This rigid outer socket carries an above-knee amputee's thigh on a prosthetic leg; 1,500 a year are needed, each for one wearer, and its inside must match a scan of the flexible inner socket that nests in it. From the centre of its floor's underside (x right, y forward, z up), a 5 mm thick steel flange of 56 mm diameter bears from below and a 4 mm plate of 61 mm with a 30 mm bore from inside, their edges rounded to 1.5 and 3 mm, joined by six M5 x 25 screws on a 47 mm circle in 7 mm steel sleeves, while an M16 air valve with a 28 mm nut sits at (42.5, 25, 22.5), facing 27 degrees forward of right and 38 degrees down. Under the flange a clamp lug, 16 mm wide, reaches 30 mm from the centre, 30 degrees forward of left, with its top at z = -5; its M4 screw goes in from the lug's front side, 25.5 mm out and at z = -10. Toe-off brings 1,226 N and 93 N m through the floor, in sweat and rain.

No two of these are alike, so a mould makes no sense; I sinter it in PA12 straight from the scan, then seal and paint it. The wall is about 4 mm.

The floor is where the load concentrates. The worst screw carries 93 / (3 x 0.0235) = 1.3 kN. A 25 mm screw, less 4 mm of plate and 5 mm of flange, leaves 16 mm, so I make the floor 15 mm thick. Both seats have rounded inner corners to match flange and plate, because a sharp corner would start a crack in nylon. The sleeve holes are 7.3 mm. The sleeves come in lengths graded by 0.1 mm, and I pick them 0.1 mm shorter than the printed floor measures, so the floor is gripped and the sleeves take the rest of the screws' preload past the plastic.

The air valve gets a 40 mm boss with a flat face square to its axis, a 16.5 mm hole and a matching flat inside. The brim is low at the groin, high at the hip, and flares outward. Cut off square, it would have a hard edge of about 60 degrees at the groin, against the other thigh, so I round both edges of the brim to 1.5 mm; the 4 mm wall keeps a flat of about 1 mm between them. A 0.5 mm groove sets off the collar at the lower end.

The part in FreeCAD (millimetres):

```python
"""Socket. The origin lies on the knee's axis, with x right, y forward and z up; the centre of the floor's underside is at (0, 8, 62.5)."""

import math
import FreeCAD as App
import Part
from FreeCAD import Vector

LINE = 8  # the floor's centre lies this far ahead of the knee's axis
SOCKET = [(56, -29.5, 29.5, -21.5, 37.5, 2), (62, -35, 35, -24.5, 44, 2), (68, -40, 41, -28, 49, 2), (82, -46, 48, -33.5, 55, 2.1), (103, -50, 54, -40.5, 58, 2.2),
          (125, -53, 57, -47.5, 60, 2.2), (150, -56, 61, -54, 61, 2.2), (195, -61, 67, -62, 64, 2.2), (240, -63, 74, -68, 67, 2.2)]
SOCKET += [(256, -65, 76, -69, 68, 2.2), (270, -71, 78, -71, 72, 2.2), (285, -82, 80, -77, 81, 2.2), (300, -90, 82, -88, 89, 2.2), (320, -93, 85, -96, 92, 2.2),
           (345, -95, 95, -98, 94, 2.2)]
SOCKET_ROOM = [(81.5, -33, 34, -24, 42, 2), (86, -37.5, 40, -27.5, 46.5, 2), (94, -42.5, 46, -31.5, 51, 2.1), (106, -46, 50, -36.5, 54, 2.2), (125, -49, 53, -43.5, 56, 2.2),
               (150, -52, 57, -50, 57, 2.2), (195, -57, 63, -58, 60, 2.2), (240, -59, 70, -64, 63, 2.2), (256, -61, 72, -65, 64, 2.2), (270, -66, 74, -67, 67.5, 2.2),
               (285, -77, 76, -72, 76, 2.2), (300, -86, 78, -83, 85, 2.2), (320, -89, 81, -92, 88, 2.2), (350, -91, 93, -94, 90, 2.2)]
BRIM = [(-110, 272), (-45, 274), (8, 291), (58, 316), (110, 324)]  # (x, z): low at the groin, high at the hip
BRIM_TILT = 6  # the front lies lower than the back, for sitting
BRIM_EDGE = 1.5  # radius of the brim's two edges; the outer one lies against the other thigh at the groin
SOCKET_SEAM = (58.5, 59.7, 0.5)  # the groove that sets off the collar at the socket's end: from z, to z, and its depth
AIR_VALVE_AT, AIR_VALVE_TURN, AIR_VALVE_DIP = (42.5, 33, 85), 27, 38
AIR_BOSS_D = 40
AIR_BOSS_RING = (33, 35, -0.8)
AIR_THREAD = 16
AIR_SEAT = 12.5
AIR_STEM = 17.5
RECEIVER_TOP = 23
ANCHOR_H = 14
ANCHOR_TURN = 60
FLANGE_D = 56
FLANGE_Z = 9
FLANGE_PCD = 47
SOCKET_FLOOR = 15
FLANGE_SLEEVE, FLANGE_EDGE, ANCHOR_PLATE_EDGE = (5.3, 7), 1.5, 3  # a sleeve's bore and diameter; radii of the edges that bear on the nylon
ANCHOR_PLATE_D, ANCHOR_PLATE_BORE, ANCHOR_PLATE_T = 61, 30, 4
ANCHOR_LUG = (8, 30)
ANCHOR_SCREW = (25.5, 4)
HEAD_TOP = 25


def sin(angle):
    return math.sin(math.radians(angle))


def cos(angle):
    return math.cos(math.radians(angle))


ANCHOR = App.Placement(Vector(0, LINE, HEAD_TOP + RECEIVER_TOP + 0.5), App.Rotation(Vector(0, 0, 1), ANCHOR_TURN))
AIR_VALVE = App.Placement(Vector(*AIR_VALVE_AT),
                          App.Rotation(Vector(0, 0, 1), AIR_VALVE_TURN) * App.Rotation(Vector(0, 1, 0), 90 + AIR_VALVE_DIP))


def section(row):
    """A closed outline across a body."""
    z, x0, x1, y0, y1, n = row
    points = []
    for k in range(32):
        turn = 150 + k * 11.25
        c, s = cos(turn), sin(turn)
        r = (abs(c) ** n + abs(s) ** n) ** (-1 / n)
        points.append(Vector((x0 + x1) / 2 + (x1 - x0) / 2 * r * c, (y0 + y1) / 2 + (y1 - y0) / 2 * r * s, z))
    curve = Part.BSplineCurve()
    curve.interpolate(Points=points, PeriodicFlag=True, Parameters=[float(k) for k in range(33)])
    return Part.Wire([curve.toShape()])


def even(rows, count):
    """Rows at even steps, on curves through the given ones that never overshoot."""
    steps = [math.hypot(b[0] - a[0], max(abs(v - u) for u, v in zip(a[1:5], b[1:5]))) for a, b in zip(rows, rows[1:])]
    rates = [[(v - u) / h for u, v in zip(a, b)] for a, b, h in zip(rows, rows[1:], steps)]
    slopes = [rates[0], *([2 * p * q / (p + q) if p * q > 0 else 0 for p, q in zip(a, b)] for a, b in zip(rates, rates[1:])), rates[-1]]
    out = []
    for i in range(count):
        s, k = i * sum(steps) / (count - 1), 0
        while k < len(steps) - 1 and s > steps[k]:
            s, k = s - steps[k], k + 1
        t, h = s / steps[k], steps[k]
        out.append([(1 + 2 * t) * (1 - t) ** 2 * a + t * (1 - t) ** 2 * h * p + t * t * (3 - 2 * t) * b + t * t * (t - 1) * h * q
                    for a, b, p, q in zip(rows[k], rows[k + 1], slopes[k], slopes[k + 1])])
    return out


def body(rows, count, grow=0.0):
    """A smooth solid through the rows, grown all round by grow."""
    rows, grown = even(rows, count), []
    for k, row in enumerate(rows):
        a, b = rows[max(k - 1, 0)], rows[min(k + 1, len(rows) - 1)]
        sides = [row[i] + (-1) ** i * grow * min(math.hypot(1, (b[i] - a[i]) / (b[0] - a[0])), 2.5) for i in range(1, 5)]
        grown.append([row[0], *sides, row[5]])
    return Part.makeLoft([section(row) for row in grown], True, False, False, 8)


def brick(x0, x1, y0, y1, z0, z1):
    """A box between its faces."""
    return Part.makeBox(x1 - x0, y1 - y0, z1 - z0, Vector(x0, y0, z0))


def rod(d, start, end):
    """A cylinder between two points."""
    way = Vector(*end) - Vector(*start)
    return Part.makeCylinder(d / 2, way.Length, Vector(*start), way)


def ring(bore, d, z0, z1):
    """A plain ring, or a groove."""
    return rod(d, (0, 0, z0), (0, 0, z1)).cut(rod(bore, (0, 0, z0 - 1), (0, 0, z1 + 1)))


def above_brim():
    """All that is trimmed off above the socket's brim."""
    points = [Vector(x, 160, z) for x, z in BRIM]
    edge = Part.BSplineCurve()
    edge.interpolate(points)
    rest = Part.makePolygon([points[-1], Vector(BRIM[-1][0], 160, 400), Vector(BRIM[0][0], 160, 400), points[0]])
    face = Part.Face(Part.Wire([edge.toShape(), *rest.Edges]))
    waste = face.extrude(Vector(0, -320, 0))  # in one go, so that the brim is a single face
    return waste.rotated(Vector(0, 0, 0), Vector(1, 0, 0), -BRIM_TILT)


def socket_form(grow=0.0):
    """The socket's outside."""
    return body(SOCKET, 40, grow)


def socket_room():
    """The room in the socket, with a flat behind the air valve."""
    behind = brick(-200, 200, -200, 200, -AIR_SEAT, 200)
    return body(SOCKET_ROOM, 56).cut(behind.transformed(AIR_VALVE.toMatrix()))


def air_boss():
    """The boss that carries the air valve."""
    outline = [(0, 0), (AIR_BOSS_D / 2 - 1, 0), (AIR_BOSS_D / 2, -1), (AIR_BOSS_D / 2 + 2, -12), (0, -12), (0, 0)]
    face = Part.Face(Part.makePolygon([Vector(r, 0, z) for r, z in outline]))
    return face.revolve(Vector(0, 0, 0), Vector(0, 0, 1), 360)


FLANGE_HOLES = [(FLANGE_PCD / 2 * cos(turn), FLANGE_PCD / 2 * sin(turn)) for turn in range(0, 360, 60)]
ANCHOR_PLATE_Z = ANCHOR_H + SOCKET_FLOOR


def anchor_plate_seat(play, high):
    """The anchor plate's seat."""
    z0, z1 = ANCHOR_PLATE_Z, ANCHOR_PLATE_Z + high
    seat = rod(ANCHOR_PLATE_D + 2 * play, (0, 0, z0), (0, 0, z1))
    seat = seat.makeFillet(ANCHOR_PLATE_EDGE, [min(seat.Edges, key=lambda e: e.CenterOfMass.z)])
    return seat.cut(rod(ANCHOR_PLATE_BORE - 2 * play, (0, 0, z0 - 1), (0, 0, z1 + 1)))


def anchor_bed():
    """The seats under and over the socket's floor, the screws' holes, and the way to the clamp"""
    half, reach = ANCHOR_LUG
    bed = rod(FLANGE_D + 0.4, (0, 0, 0), (0, 0, ANCHOR_H))
    bed = bed.makeFillet(FLANGE_EDGE, [max(bed.Edges, key=lambda e: e.CenterOfMass.z)])
    parts = [brick(-half - 0.5, reach, ANCHOR_SCREW[0] - 4, reach + 5, 0, FLANGE_Z + 0.5),
             anchor_plate_seat(0.2, ANCHOR_PLATE_T + 1)]
    parts += [rod(FLANGE_SLEEVE[1] + 0.3, (*at, 0), (*at, ANCHOR_PLATE_Z)) for at in FLANGE_HOLES]
    return bed.multiFuse(parts).removeSplitter()


# Its room is a scan of the formed inner socket, with the valve's hole, so the two nest however the sheet has thinned
low, high, deep = SOCKET_SEAM
socket = socket_form()
socket = socket.cut(brick(-60, 60, -60, 60, low, high).cut(socket_form(-deep)))
socket = socket.fuse(air_boss().transformed(AIR_VALVE.toMatrix())).removeSplitter()
socket = socket.cut(socket_room())
socket = socket.cut(above_brim())
brim = max(socket.Faces, key=lambda f: f.CenterOfMass.z)
socket = socket.makeFillet(BRIM_EDGE, brim.Edges)
for tool in (rod(AIR_THREAD + 0.5, (0, 0, 1), (0, 0, -AIR_STEM)),
             rod(AIR_BOSS_RING[1], (0, 0, 0), (0, 0, 6)),
             ring(*AIR_BOSS_RING, 0)):
    socket = socket.cut(tool.transformed(AIR_VALVE.toMatrix()))
socket = socket.cut(anchor_bed().transformed(ANCHOR.toMatrix()))

result = socket.removeSplitter()
Part.show(result)
```
